Job: carry the drive from a gearmotor inside a vehicle's hull to a track's drive wheel outside, through a hollow shaft that swings the track unit.

Positions in mm from the vehicle's middle plane:
- Gearmotor with a 25 mm keyed hollow shaft: 5 to 79.
- Ball bearing 25 × 47 × 12, free to float in its housing: from 86.
- Ball bearing 30 × 55 × 13, which locates the shaft both ways: from 217.
- Seal sleeve, bore 30: 230 to 258.
- Wheel hub, bore 25 with an 8 mm keyway: 258 to 334, where its floor lies.

Hub, sleeve and outer bearing must sit without end play. The shaft goes in from outside with both bearings on it, through a 55 mm bore.

Loads: 280 N m at peak, with 2,700 N across the shaft at 300. Outdoors and wet beyond the seal. Twenty are needed a year.

Everything enters from one side, so the diameters are stepped round a single 35 mm collar that ends at 217. An M10 thread in the outer end clamps hub, sleeve and bearing against it in one stack. The shaft stops at 332, 2 mm short of the hub's floor, so the screw's washer presses on the hub and not on the shaft.

The weakest plain section is the 25 mm end beside the hub. Torsion gives 16 × 280,000 / (π × 25³) = 91 MPa. Bending over 43 mm gives 76 MPa, and together they make about 175 MPa. 42CrMo4 carries that with a wide margin.

Each end has a seat for an 8 × 63 mm key. At peak the key presses on the hub with 22,400 N / (55 × 3 mm) = 136 MPa.

The shaft is turned with a tailstock, because it is 318 mm long and slender. Only the bearing seats are ground.

The part in CadQuery (millimetres):

```python
"""Drive shaft."""

import cadquery as cq

PITCH = {3: 0.5, 4: 0.7, 5: 0.8, 6: 1, 8: 1.25, 10: 1.5, 12: 1.75}  # ISO 261, coarse
KEYS = {2: (2, 1.2, 1), 3: (3, 1.8, 1.4), 4: (4, 2.5, 1.8), 5: (5, 3, 2.3), 6: (6, 3.5, 2.8), 8: (7, 4, 3.3), 10: (8, 5, 3.3)}  # DIN 6885: height, depth in shaft and hub
BALL = {"6003": (17, 35, 10), "6005": (25, 47, 12), "6006": (30, 55, 13), "6204": (20, 47, 14), "6205": (25, 52, 15), "6801": (12, 21, 5), "6907": (35, 55, 10)}
LEAD_IN = 0.5
PRESS = 0.03
SLIP = 0.04
SEAT = 0.013
DRIVE_SHAFT = dict(start=14, end_d=25, waist=29, d=30, collar=35, seats=(82, 258), bearings=(86, 217), end=332, keys=(48, 295), key_length=63, clip=230)


def tapped(body, face, size, depth):
    """Blind threads, drilled three pitches deeper."""
    body = body.faces(face).workplane(origin=(0, 0, 0)).hole(size, depth)
    return body.faces(face).workplane(origin=(0, 0, 0)).hole(round(size - PITCH[size], 1), depth + 3 * PITCH[size])


def keyseat(d, width, length, z):
    """DIN 6885 seat in a shaft, on the +x side."""
    depth = KEYS[width][1]
    return (
        cq.Workplane("YZ", origin=(d / 2 - depth, 0, z))
        .slot2D(length, width - PRESS, 90)  # P9
        .extrude(depth)
    )


s = DRIVE_SHAFT
end_r = (s["end_d"] - SLIP / 2) / 2
small_seat_r = (s["end_d"] + SEAT) / 2
waist_r = s["waist"] / 2
collar_r = s["collar"] / 2
large_seat_r = (s["d"] + SEAT) / 2
seal_r = (s["d"] - SLIP / 2) / 2

waist_z = s["bearings"][0] + BALL["6005"][2]
collar_z = s["bearings"][1] - 30
shoulder_z = s["seats"][1] - 1

# Half section, with a lead-in on the outer corners
section = [
    (0, s["start"]),
    (end_r - LEAD_IN, s["start"]),
    (end_r, s["start"] + LEAD_IN),
    (end_r, s["seats"][0]),
    (small_seat_r, s["seats"][0]),
    (small_seat_r, waist_z),
    (waist_r - LEAD_IN, waist_z),
    (waist_r, waist_z + LEAD_IN),
    (waist_r, collar_z),
    (collar_r - LEAD_IN, collar_z),
    (collar_r, collar_z + LEAD_IN),
    (collar_r, s["bearings"][1] - LEAD_IN),
    (collar_r - LEAD_IN, s["bearings"][1]),
    (large_seat_r, s["bearings"][1]),
    (large_seat_r, s["clip"]),
    (seal_r, s["clip"]),
    (seal_r, shoulder_z - LEAD_IN),
    (seal_r - LEAD_IN, shoulder_z),
    (end_r, shoulder_z),
    (end_r, s["end"] - LEAD_IN),
    (end_r - LEAD_IN, s["end"]),
    (0, s["end"]),
]

shaft = cq.Workplane("XZ").polyline(section).close().revolve(360, (0, 0, 0), (0, 1, 0))
for z in s["keys"]:
    shaft = shaft.cut(keyseat(s["end_d"], 8, s["key_length"], z))
shaft = tapped(shaft, ">Z", 10, 20)

result = shaft
```
